This part closes the rear of a benchtop vacuum oven's cabinet and lets warm air out. It comes off for service.

Datum: centre of the cabinet's underside, x across, z up, in mm.

- It seats on flat flanges of the cover and on a rear sill whose top edge is at z 54.
- Six 3.5 mm tapping screws, x/z: ±150/46, ±215/205, ±150/356. The first pair is in the sill, the rest in the cover, which has 0.6 of side play on the sill.
- It stays within the cover's outer faces, at x ±227.8 and z 368.2.
- The cord gland, 22 across its corners at 165/24, and the fuse holder beside it stay uncovered.
- The oven draws 600 W. Warm air gathers in a control bay from x 112 to 224 and must leave without a fan.
- Mains terminals lie inside; no finger may reach them.
- A bonding lead earths the panel at an M4 weld stud on its inner face, x/z -80/94.
- Yearly need: 500.

The cover and sill already offer a flat, stiff frame to screw to, so this panel needs no folds. It is 1.2 mm DC01 steel, laser cut and powder coated, 452 x 328 mm. Its lower edge laps the sill by 15 mm and stays above the gland.

Air moves without a fan only if it can enter low and leave high. I cut two grilles centred at z 110 and two at z 310, left and right; the right pair stands mostly behind the control bay. Each has eight upright slots, 40 x 4 mm. The sixteen slots at each level give 16 × 157 = 2500 mm² of opening. A slot 4 mm wide keeps fingers away from the terminals.

Painted faces and tapping screws are no sure earth, so the M4 stud is welded on before coating and its thread is masked for the lead. The model leaves the stud out.

The screw holes are 4.5 mm for 3.5 mm screws. That gives 0.5 mm all round at the sill and again at the cover, 1 mm in all, which takes up the cover's 0.6 mm of play on the sill; the panel has to line up with both.

The model, in CadQuery:

```python
"""Back panel, drawn flat: y is the brief's z (up), and z runs from the outer face into the cabinet."""

import cadquery as cq

WIDTH, HEIGHT = 452, 367
SILL = 54
COVER_T = 1.2
CLEAR = {2.5: 2.9, 3: 3.4, 4: 4.5, 5: 5.5}
VENT_L, VENT_W, VENT_PITCH, VENTS = 40, 4, 12, 8
GRILLES = [(s * 150, z) for z in (110, 310) for s in (-1, 1)]
BACK_SCREWS = [(s * x, z) for x, z in ((150, SILL - 8), (WIDTH / 2 - 11, 205), (150, HEIGHT - 11)) for s in (-1, 1)]
SLOTS = [(x + (i - (VENTS - 1) / 2) * VENT_PITCH, z) for x, z in GRILLES for i in range(VENTS)]

panel = (
    cq.Workplane("XY", origin=(0, SILL - 15, 0))
    .box(WIDTH, HEIGHT - SILL + 15, COVER_T, centered=(True, False, False))
    .edges("|Z")
    .fillet(3)
    .copyWorkplane(cq.Workplane("XY"))
    .pushPoints(BACK_SCREWS)
    .circle(CLEAR[4] / 2)
    .cutBlind(COVER_T)
    .copyWorkplane(cq.Workplane("XY"))
    .pushPoints(SLOTS)
    .slot2D(VENT_L, VENT_W, 90)
    .cutBlind(COVER_T)
)

result = panel
```
